- Palm-side lever of a one-hand plastic pipe cutter; it also holds the pipe.
- Datum: pivot axis at (0, 0), tail toward +X, pipe enters from +Y. Sizes in mm.
- Pipe: 22.2 to 26.7 diameter, centred near X −40.
- Blade: 1.5 thick; when shut its edge is at Y −6.9 under the pipe and its tip at X −64.
- Other lever: 14 wide, crosses through this one, lies 68.5° below it when open and 11° when shut. Its 3.8 post ends closing at (82.7, 0.7); a flat on its head, 14.3 from the pivot, ends opening.
- Pivot pin: 5.95 shank, 6.1 knurl.
- Spring: 1.3 wire foot at (24.3, 11.5), coil 4.5 wide.
- Latch: 1.2 wire bar hooks in at (131.3, 14.1).
- Loads: 300 N at X 120, 900 N at the pipe, 1,200 N at the pivot.
- Wet, gritty sites. 50,000 a year.

Cradle, cheeks, stops and grip in one piece point to die casting, here in A380 with a powder coat.

The cradle is 35 mm across, so 26.7 mm pipe drops in. A slot, 2.6 mm wide near its floor, lets the 1.5 mm blade pass below the pipe, and a bead widens the seat to about 14 mm. The nose is hooked because the sloping edge pushes pipe forward.

A window lets the other lever cross. Cast walls need draft, so the cheeks are broached parallel at 14.7 mm, which leaves room for paint beside the 14 mm lever. The window's rear wall stops the opening; a post in the channel stops the closing.

The grip is a channel, but nearly solid under the thumb dip. There 300 N × 70 mm on about 20 × 8 mm gives 99 MPa, against 160 at yield. A 2 mm lip across the tail catches the latch.

The part in build123d (millimetres):

```python
"""Jaw handle."""

from functools import cache
from math import cos, radians, sin, tan
from build123d import *

OPEN = 68.5
SHUT = 11
PIVOT_D, PIVOT_CHAMFER_D = 6, 6.6
DRAFT, WINDOW_DRAFT, CORE_R, MOUTH = 1.5, 1, 0.8, 40  # cored channels, which are drawn out to y = MOUTH (the blade's slot) or -MOUTH (the rest)
GROOVE_W, WIRE_HOLE_D = 6.4, 1.5  # the spring's groove, and the hole for its foot
JAW_W, JAW_CROWN, JAW_EDGE_R, JAW_TAIL, LIP_TOP = 20, 1.2, 1.2, 137, 15.4
JAW_OUTLINE = [(-21.5, 12.9, 2.6), (-29.6, -21.4, 3.8), (38, -1.6, 200), (88, 5.6, 300), (JAW_TAIL, 3.8, 2.5), (JAW_TAIL, LIP_TOP, 2.5),
               (132.7, LIP_TOP, 2.5), (131.7, 13.4, 0.7), (100, 16.3, 300), (75, 16.9, 35), (55, 11.3, 24), (34.5, 17, 22)]
NOSE_W, NOSE_CROWN, NOSE_EDGE_R, NOSE_FOOT = 9, 0.4, 2, -20
NOSE_OUTLINE = [(-59, 10.8, 0), (-70, 10.8, 6), (-63, -18.5, 13), (-43, NOSE_FOOT, 60), (-21, NOSE_FOOT, 0),
                (-21, 0, 0), (-40, -9.5, 15), (-60, -1, 15)]
CRADLE_AT, CRADLE_D = (-40, 12.3), 35  # takes 3/4 inch pipe: 22.2 PEX, 25 PP-R, 26.7 Schedule 40 PVC
BEAD_W, BEAD_T, BEAD_CROWN, BEAD_EDGE_R, BEAD_BLEND_R, BEAD_SPAN = 17.5, 7.5, 0.5, 2.5, 2, 154
SHOULDER_AT, SHOULDER_BLEND_R = (-27.5, -12.5, 0), 1
SLOT_W, SLOT_LEVEL, WINDOW_TOP, ROOF = 2.6, -12, 16, 12.3
SLOT = [(-74, MOUTH, 0), (-72, -6.5, 0), (-65, -7.5, 3), (-57, -14, 8), (-15, -15.5, 0), (-13, MOUTH, 0)]  # its floor
WINDOW_W, NEST_W, CHANNEL_W = 13.1, 14.7, 13.2  # as cast, at y = WINDOW_TOP
WINDOW = [(-18.3, WINDOW_TOP, 1), (-27.5, -MOUTH, 0), (7.5, -MOUTH, 0), (6.3, WINDOW_TOP, 1)]
GUIDE_W, GUIDE_X, GUIDE_L = 14.7, -6, 24  # the cheeks are broached parallel; coated, they leave the head 0.4 of play
NEST = [(4.9, WINDOW_TOP, 1), (3.4, -MOUTH, 0), (58.5, -MOUTH, 0), (57, 1.3, 1), (43, 4.2, 20), (31, 9.4, 5), (20, 9.4, 5)]  # takes the blade handle when shut
CHANNEL = [(54.5, -MOUTH, 0), (135.5, -MOUTH, 0), (133.8, 10.7, 1.5), (78, 13.8, 8), (55.5, 0, 1)]
JAW_GROOVE = [(21, -MOUTH, 0), (66, -MOUTH, 0), (65, 2.5, 1), (55, 2.8, 10), (26.5, 13, 2), (22.3, 13, 1)]  # for the spring
JAW_POST_D, JAW_POST_L = 5.2, 15
STOP_FLAT = 14.3
STOP_ANGLE = 102
POST_X = 81
POST_TOP = 16.5
POST_TAPER = 6
JAW_SEAT = (24.3, 11.5)


def turned(point, angle):
    return Vector(point).rotate(Axis.Z, angle)


def outline(corners):
    """A polygon with a radius at each corner."""
    with BuildSketch() as sketch:
        with BuildLine():
            FilletPolyline(*[c[:2] for c in corners], radius=[c[2] for c in corners], close=True)
        make_face()
    return sketch.face()


def crowned(face, width, crown, edge_r):
    """A slab whose rim is crowned about the parting plane, with rounded edges."""
    side = offset(face, -crown, kind=Kind.INTERSECTION, mode=Mode.PRIVATE).face()
    with BuildPart() as slab:
        loft([side.moved(Pos(Z=-width / 2)), face, side.moved(Pos(Z=width / 2))])
        fillet(slab.faces().filter_by(Plane.XY).edges(), edge_r)
    return slab.part


def core(corners, width, level, way, edge_r=CORE_R, draft=DRAFT):
    """A cored channel, as wide as given at y = level and wider toward its mouth (way: +1 or -1 along Y)."""
    with BuildPart() as channel:
        extrude(outline(corners), width, both=True)
        for side in (1, -1):
            split(bisect_by=Plane((0, level, side * width / 2), z_dir=(0, way * tan(radians(draft)), -side)))
        if edge_r:
            flanks = channel.faces().filter_by(lambda f: abs(f.normal_at().Z) > 0.9)
            fillet([e for e in flanks.edges() if way * e.center().Y < MOUTH - 1], edge_r)
    return channel.part


def on_open_stop(y):
    """Where the head's flat lies in the jaw handle when the tool is open."""
    angle = radians(STOP_ANGLE - OPEN)
    return (STOP_FLAT - y * sin(angle)) / cos(angle), y


@cache
def jaw_post():
    """Meets the blade handle's post at the end of the stroke."""
    top = Plane(turned((POST_X, POST_TOP), -SHUT), z_dir=turned((0, 1), -SHUT))
    with BuildPart() as post:
        with BuildSketch(Plane.XZ.offset(1 - top.origin.Y)):
            with Locations((top.origin.X, 0)):
                Circle(JAW_POST_D / 2)
        extrude(amount=-JAW_POST_L, taper=-POST_TAPER / 2)
        split(bisect_by=top)
    return post.part


@cache
def jaw_channel():
    """Window and channels; the window's rear wall is the open stop. Under the thumb dip the handle is nearly solid, for strength."""
    stop = [(*on_open_stop(ROOF), 0.5), (*on_open_stop(WINDOW_TOP), 1)]
    with BuildPart() as channel:
        add(core(WINDOW, WINDOW_W, WINDOW_TOP, -1, draft=WINDOW_DRAFT))
        add(core([*NEST, *stop], NEST_W, WINDOW_TOP, -1, draft=WINDOW_DRAFT))
        add(core(CHANNEL, CHANNEL_W, WINDOW_TOP, -1))
        add(core(JAW_GROOVE, GROOVE_W, JAW_SEAT[1], -1))
    return channel.part


@cache
def jaw_slot():
    """The blade's slot, and the pipe's seat, which is straight across both ribs."""
    with BuildPart() as slot:
        with BuildSketch():
            SlotCenterPoint((CRADLE_AT[0], MOUTH), CRADLE_AT, CRADLE_D)
        extrude(amount=JAW_W / 2, both=True)
        add(core(SLOT, SLOT_W, SLOT_LEVEL, 1))
    return slot.part


@cache
def jaw_casting():
    with BuildSketch() as bead:
        SlotArc(CenterArc(CRADLE_AT, (CRADLE_D + BEAD_T) / 2 - BEAD_CROWN, 270 - BEAD_SPAN / 2, BEAD_SPAN, mode=Mode.PRIVATE), BEAD_T)
    with BuildPart() as jaw:
        add(crowned(outline(NOSE_OUTLINE), NOSE_W, NOSE_CROWN, NOSE_EDGE_R))
        add(crowned(bead.face(), BEAD_W, BEAD_CROWN, BEAD_EDGE_R))
        fillet(jaw.edges(Select.NEW), BEAD_BLEND_R)
        add(crowned(outline(JAW_OUTLINE), JAW_W, JAW_CROWN, JAW_EDGE_R))
        fillet(jaw.edges(Select.NEW).sort_by_distance(SHOULDER_AT)[:2], SHOULDER_BLEND_R)
        add([jaw_channel(), jaw_slot()], mode=Mode.SUBTRACT)
        add(jaw_post())
    return jaw.part


with BuildPart() as jaw:
    add(jaw_casting())
    with Locations((GUIDE_X, 0)):
        Box(GUIDE_L, MOUTH, GUIDE_W, mode=Mode.SUBTRACT)
    with Locations((0, 0, JAW_W / 2)):
        CounterSinkHole(PIVOT_D / 2, PIVOT_CHAMFER_D / 2, JAW_W, 90)
    with Locations((*JAW_SEAT, -JAW_W / 2)):
        Cylinder(WIRE_HOLE_D / 2, JAW_W, mode=Mode.SUBTRACT)

result = jaw.part
```
